The drain of a laboratory chiller is shut by a screw cap that is tightened with the fingers. This part lies in the bottom of the cap and makes the joint tight.
- Cap: M12x1 internal thread, through which this part is inserted; behind the thread a recess 12.3 mm across with a flat floor
- Outlet: flat end face with a 7 mm bore and an outer edge of 10.6 mm, on the cap's axis
- With the cap screwed on 8 mm, floor and end face are 2 mm apart
- The cap is opened at every change of liquid, and this part must stay in it
- Liquid: water or water-glycol, −20 to 100 °C, at most 0.2 m above the outlet
- Quantity: 1,500 a year

A flat end face and a flat floor need no more than a disc, so it is die-cut from sheet rubber and glued into the cap. I take FKM for hot water and glycol. It stiffens in the cold, so tightness at −20 °C has to be tested.

The thickness is 2.5 mm in a 2 mm gap. That is a squeeze of 20%, on a narrow ring, which fingers can apply; the liquid presses with only 0.02 bar.

The diameter is 10.8 mm. An M12x1 internal thread is 10.9 mm at its crests, so the disc passes without being cut, and it still covers the whole end face. Should it be glued in off centre, the recess lets it move by 0.75 mm at most. It then overlaps the 7 mm bore by 5.4 − 0.75 − 3.5 = 1.15 mm and still seals.

CAD program (FreeCAD, mm):

```python
"""Drain seal."""

import FreeCAD as App
import Part
from FreeCAD import Vector

DRAIN_THREAD = 12
GASKET_T = 2.5

result = Part.makeCylinder((DRAIN_THREAD - 1.2) / 2, GASKET_T)
Part.show(result)
```
